- Carries a small pump motor and passes its 6 W of lost heat to a plastic deck, 2.5 mm thick, with pool water of up to 35 °C beneath.
- Datum: the deck's top and the motor's axis, heights upward.
- The motor's face stands at 5 mm. It has a 13 mm boss and two M3 holes, 12.5 mm each side of the axis along y. The M3 screw heads are 2.4 mm high.
- Round the boss, the deck has a locating ring 16.3 mm across and 2.6 mm high.
- Two deck posts, 6.4 mm across, rise at (5, 31) and (-5, -31) mm.
- A plastic motor mount, screwed to these posts, presses the plate onto the deck. It bears at a height of 2 mm, round each post and on two ribs at x = 27 and -27 mm, and its opening round the motor is 38.6 mm across.
- The housing's inner wall is at 40 mm radius.
- Motor: 211 g, torque up to 0.052 N m.
- Dry, closed space; 40,000 a year.

The deck is the bottleneck for heat. Through the motor's own face, about 900 mm², 6 W would need some 100 K across 2.5 mm of plastic. A plate 75 mm in diameter lays about 3,000 mm² on the deck, and the step falls to about 29 K. That still makes a warm motor in 35 °C water, so it has to be tested.

Soft aluminium 1050 conducts well and presses without cracking. In 2 mm sheet it is stiff enough for a 211 g motor.

The plate is a shallow dish. Its middle, flat over 31 mm, is raised 3 mm, which brings the top to the motor's face at 5 mm. The space below takes the 2.4 mm screw heads and the locating ring.

A 13.3 mm hole passes the boss, two of 3.4 mm pass the screws, and two of 6.8 mm slip over the posts. One stroke forms the dish, and the holes are pierced afterwards so that they stay round.

The part in CadQuery (millimetres):

```python
"""Heat plate. A pressed dish: the motor is screwed to its top, and its flange lies on the deck in thermal paste.

Heights are from the pool floor: the deck's top is at z = 155.
"""

import math
import cadquery as cq

BOSS_D = 6.4
DECK_Z = 155
MOTOR_Z = 160
HEAT_PLATE_T, HEAT_PLATE_D, HEAT_DISH_R = 2, 75, 17  # carries the motor, and leads its 6 W of heat through the deck to the water
MOTOR_BOSS_D = 13
MOTOR_SCREW_Y = 12.5
MOUNT_SCREWS = [(5, 31), (-5, -31)]


def tan(degrees):
    return math.tan(math.radians(degrees))


HEAT_FLANGE_Z = DECK_Z + HEAT_PLATE_T

# The dish's wall slopes at 45 degrees; both faces of each bend share a centre.
inner_r, outer_r = HEAT_PLATE_T, 2 * HEAT_PLATE_T
rise = MOTOR_Z - HEAT_FLANGE_Z
top_x, top_z = HEAT_DISH_R - outer_r * tan(22.5), MOTOR_Z - outer_r
low_x, low_z = HEAT_DISH_R + rise + inner_r * tan(22.5), HEAT_FLANGE_Z + inner_r
s = math.sqrt(0.5)

plate = (
    cq.Workplane("XZ")
    .moveTo(0, MOTOR_Z)
    .lineTo(top_x, MOTOR_Z)
    .tangentArcPoint((top_x + outer_r * s, top_z + outer_r * s), relative=False)
    .lineTo(low_x - inner_r * s, low_z - inner_r * s)
    .tangentArcPoint((low_x, HEAT_FLANGE_Z), relative=False)
    .lineTo(HEAT_PLATE_D / 2, HEAT_FLANGE_Z)
    .lineTo(HEAT_PLATE_D / 2, DECK_Z)
    .lineTo(low_x, DECK_Z)
    .tangentArcPoint((low_x - outer_r * s, low_z - outer_r * s), relative=False)
    .lineTo(top_x + inner_r * s, top_z + inner_r * s)
    .tangentArcPoint((top_x, MOTOR_Z - HEAT_PLATE_T), relative=False)
    .lineTo(0, MOTOR_Z - HEAT_PLATE_T)
    .close()
    .revolve(360, (0, 0), (0, 1))
)

holes = (
    cq.Workplane("XY", origin=(0, 0, DECK_Z - 1))
    .circle((MOTOR_BOSS_D + 0.3) / 2)
    .pushPoints([(0, -MOTOR_SCREW_Y), (0, MOTOR_SCREW_Y)])
    .circle(3.4 / 2)
    .pushPoints(MOUNT_SCREWS)
    .circle((BOSS_D + 0.4) / 2)
    .extrude(MOTOR_Z - DECK_Z + 2)
)

result = plate.cut(holes)
```
